Everything a small walking robot weighs passes through this part: up to 25 N on one foot, and 1.5 N m if the ankle stalls. Heights are from the floor; x points outwards from the ankle, y along the foot.

- Ankle servo, lying flat: x -10 to 36, y ±15.5, heights 5 to 25. Its tail face at x 36, 14 mm high, has two M2 threads at y ±7, height 15.
- Ankle bracket and its covers: beside the servo at y ±19 to ±26, screw heads included. They swing 25° each way about the servo's axis (x 0, height 15) and reach down to height 3.2. The servo's horn, 20 mm across, turns at the servo's front end: y 16 to 19 in a right foot, y -16 to -19 in a left one.
- Foot cover: sits on top at height 6, with an outline from x -28 to 56 and y ±58. Its threads for 2.2 mm screws are at x -8 and 35, y ±35. A moulding stub up to 0.6 mm high may stand on its lower edge at the inner side, y 27.5.
- Two rubber pads, 60 x 13 x 1 mm, touch the floor; centres at x 13.5, y ±45.5.
- Hard indoor floors.
- 20,000 a year, for left and right feet.

Ribs, a post and screw wells in one piece mean moulding, and ABS is strong enough.

The floor is 2 mm thick, and 1.5 mm over the pads. Even with all 25 N on one pad, 30 mm beyond the servo's side, the floor alone would bend at about 14 MPa, and ribs toward toe and heel stiffen it. They start at y ±26 to clear the ankle's covers, which swing 0.7 mm above the sole's floor.

The servo lies on three ribs at height 5, between two cheeks. Their draft leaves 0.19 mm of play on each side at the servo's underside, and 0.32 mm at the cheeks' tops. A 2.3 mm post stands behind its tail and takes the two M2 screws, with three buttresses behind it. If the stalled servo levers on the edge of its tail face, 7 mm from the screws, they see 1.5 / 0.007 = 214 N, or 107 N each. That is about 13 MPa under their 4 mm heads. A slide in the mould forms these holes.

The pads are glued into recesses 0.5 mm deep, with 0.3 mm of room all round, and stand 0.5 mm proud. Screw heads are sunk from below. A 0.7 mm pocket in the rim clears the cover's stub.

The part in build123d (millimetres):

```python
"""Sole."""

import math
from functools import cache
from build123d import *

WALL = 2.0
DRAFT, BOSS_DRAFT = 1.0, 0.6
INSIDE_R, ROOT_R = WALL / 2, WALL / 4  # inside corners of walls, and roots of ribs
GATE_POCKET, GATE_POCKET_DEPTH = 7.0, 0.7  # room for the stub of a neighbour's gate
CLEAR_D = 2.4
WELL_D = 4.5
WELL_BOSS_D = 7.0
WELL_FLOOR = 2.0
SERVO_TAIL = 36.0
SERVO_HALF_WIDTH = 10.0
SERVO_HALF_DEPTH = 15.5
HORN_CIRCLE = 7.0
ANKLE_ROLL_Z = 15.0
SOLE_BOTTOM, SOLE_TOP, SOLE_POST = 0.5, 6.0, 2.3
FOOT_ROWS = [(4, 28, 56, 58.5, 4.5), (12, 27.3, 54.8, 57, 4.5), (20, 24.5, 52, 54, 4.3), (28, 19, 47.5, 48.5, 4), (34, 12.5, 41, 42, 3.8), (38, 5, 34, 35, 3.5), (40.5, -3, 26, 28, 3.2), (41.5, -8, 20, 21, 3)]
FOOT_OPENING_HALF = 25.0
FOOT_GATE_Y = FOOT_OPENING_HALF + 2.5
FOOT_SCREWS = [(x, y) for x in (-8, 35) for y in (-35, 35)]
PAD_X, PAD_Y, PAD_LENGTH, PAD_WIDTH, PAD_CORNER, PAD_THICK = 13.5, 45.5, 60.0, 13.0, 5.0, 1.0


def contour(circles, inset=0.0, z=0.0):
    """The wire round an outline's circles at height z, drawn in by inset."""
    rounds = [(Vector(x, y, z), r - inset) for x, y, r in circles]
    if len(rounds) == 1:
        return Wire.make_circle(rounds[0][1], Plane(rounds[0][0]))
    normals = []
    for (a, ra), (b, rb) in zip(rounds, rounds[1:] + rounds[:1]):
        normals.append(math.atan2(b.Y - a.Y, b.X - a.X) - math.acos((ra - rb) / (b - a).length))
    spot = lambda k, angle: rounds[k][0] + Vector(math.cos(angle), math.sin(angle)) * rounds[k][1]
    edges = []
    for k, (start, end) in enumerate(zip(normals[-1:] + normals, normals)):
        sweep = (end - start) % math.tau - (math.tau if rounds[k][1] < 0 else 0)
        edges.append(Edge.make_three_point_arc(spot(k, start), spot(k, start + sweep / 2), spot(k, end)))
        edges.append(Edge.make_line(spot(k, end), spot((k + 1) % len(rounds), end)))
    return Wire(edges)


def oblong(width, height, r, x=0.0, y=0.0):
    """The outline of a rectangle with round corners."""
    return [(x + u * (width / 2 - r), y + v * (height / 2 - r), r) for u, v in ((-1, -1), (1, -1), (1, 1), (-1, 1))]


def slope(degrees):
    return math.tan(math.radians(degrees))


def pad(circles, root, tip, inset=0.0, draft=DRAFT, edge=0.0, size_at=None):
    """An outline raised from root to tip, narrowing by its draft; true to size at the root, or at size_at."""
    way, size_at = math.copysign(1, tip - root), root if size_at is None else size_at
    solid = Solid.make_loft([contour(circles, inset + (z - size_at) * way * slope(draft), z) for z in (root, tip)], ruled=True)
    return solid.fillet(edge, solid.faces().sort_by(Axis.Z)[-(way > 0)].edges()) if edge else solid


def post(x, y, d, root, tip, draft=BOSS_DRAFT):
    """A round boss or core pin of diameter d at its tip."""
    plane, length = Plane((x, y, tip), z_dir=(0, 0, root - tip)), abs(root - tip)
    return Solid.make_cone(d / 2, d / 2 + length * slope(draft), length, plane) if draft else Solid.make_cylinder(d / 2, length, plane)


def block(x=(-400, 400), y=(-400, 400), z=(-400, 400)):
    """A box between limits; open wherever none is given."""
    return Solid.make_box(max(x) - min(x), max(y) - min(y), max(z) - min(z), Plane((min(x), min(y), min(z))))


def rib(x, y, root, tip):
    """A drafted rib that fills the limits x and y at its root."""
    lean = abs(tip - root) * slope(BOSS_DRAFT)
    ends = [Wire.make_polygon([(min(x) + d, min(y) + d, z), (max(x) - d, min(y) + d, z), (max(x) - d, max(y) - d, z), (min(x) + d, max(y) - d, z)]) for d, z in ((0, root), (lean, tip))]
    return Solid.make_loft(ends, ruled=True)


def rounded_end(solid, r, end=-1):
    """Rounds the rim of a solid's highest face, or with end = 0 of its lowest."""
    return solid.solid().fillet(r, solid.faces().sort_by(Axis.Z)[end].edges())


def full_round(angle, fullness):
    """A point of the unit superellipse: fullness 2 is a circle, 6 nearly a square."""
    c, s = math.cos(angle), math.sin(angle)
    r = (abs(c) ** fullness + abs(s) ** fullness) ** (-1 / fullness)
    return r * c, r * s


def screw_well(x, y, tip):
    """The sunk hole for a tapping screw's head and shank."""
    return post(x, y, WELL_D, tip + 55, tip + WELL_FLOOR) + post(x, y, CLEAR_D, tip + WELL_FLOOR + 1, tip, 0)


def foot_section(z, inner, outer, half, fullness):
    points = [full_round(math.pi + k * math.tau / 40, fullness) for k in range(40)]
    points = [((outer - inner) / 2 + u * (outer + inner) / 2, v * half, z) for u, v in points]
    return Wire([Edge.make_spline(points, periodic=True, parameters=list(range(41)))])


@cache
def sole_skin(depth):
    """The sole's side leans in toward the floor."""
    _, inner, outer, half, fullness = FOOT_ROWS[0]
    levels = ((SOLE_BOTTOM + depth, 1.6), (SOLE_TOP + depth, 0.2))
    return Solid.make_loft([foot_section(z, inner - step - depth, outer - step - depth, half - step - depth, fullness) for z, step in levels], ruled=True)


def sole_wells():
    return [screw_well(x, y, -SOLE_TOP).mirror(Plane.XY) for x, y in FOOT_SCREWS]


def sole_screw_holes(length=SOLE_POST + 1):
    """For the servo's tail screws; a slide forms them."""
    return [Plane((SERVO_TAIL, y, ANKLE_ROLL_Z), z_dir=(1, 0, 0)) * post(0, 0, CLEAR_D, -0.5, length, 0) for y in (-HORN_CIRCLE, HORN_CIRCLE)]


def sole_pocket():
    """In the rim, toward the other foot: keeps it clear of what is left of the cover's gate."""
    return rib((-50, -20), (FOOT_GATE_Y - GATE_POCKET / 2, FOOT_GATE_Y + GATE_POCKET / 2), SOLE_TOP + 1, SOLE_TOP - GATE_POCKET_DEPTH)


floor, servo_bottom = SOLE_BOTTOM + 1, ANKLE_ROLL_Z - SERVO_HALF_WIDTH
with BuildPart() as sole:
    add(sole_skin(0))
    add(rounded_end(sole_skin(WALL), INSIDE_R, 0), mode=Mode.SUBTRACT)
    add([post(x, y, WELL_BOSS_D, floor, SOLE_TOP) for x, y in FOOT_SCREWS])
    add(rib((SERVO_TAIL - 0.1, SERVO_TAIL + 2.4), (-13, 13), floor, ANKLE_ROLL_Z + 9))  # takes the servo's tail screws
    add([rib((SERVO_TAIL + 2, SERVO_TAIL + 9), (y - 0.8, y + 0.8), floor, ANKLE_ROLL_Z + 7) for y in (-11.5, 0, 11.5)])
    add([rib((x - 0.8, x + 0.8), (-17, 17), floor, servo_bottom) for x in (-4, 12, 25)])  # the servo's bed
    add([rib((11, 27), (side * (SERVO_HALF_DEPTH + 0.15), side * (SERVO_HALF_DEPTH + 2.2)), floor, ANKLE_ROLL_Z + 3) for side in (-1, 1)])
    add([rib((x - 0.8, x + 0.8), (side * 26, side * 52), floor, SOLE_TOP - 1) for x in (3, 24) for side in (-1, 1)])
    bed, inner_floor = sole.faces().filter_by(Plane.XY).filter_by_position(Axis.Z, floor, SOLE_BOTTOM + WALL + 0.1).sort_by(SortBy.AREA)
    fillet([edge for wire in (bed.outer_wire(), *inner_floor.inner_wires()) for edge in wire.edges()], ROOT_R)
    add(block((SERVO_TAIL - 1, SERVO_TAIL), (-12, 12), (servo_bottom, 30)), mode=Mode.SUBTRACT)
    add(sole_screw_holes(), mode=Mode.SUBTRACT)
    add([pad(oblong(PAD_LENGTH, PAD_WIDTH, PAD_CORNER, PAD_X, y), 0, PAD_THICK, -0.3, 0) for y in (-PAD_Y, PAD_Y)], mode=Mode.SUBTRACT)
    add([*sole_wells(), sole_pocket()], mode=Mode.SUBTRACT)

result = sole.part
```
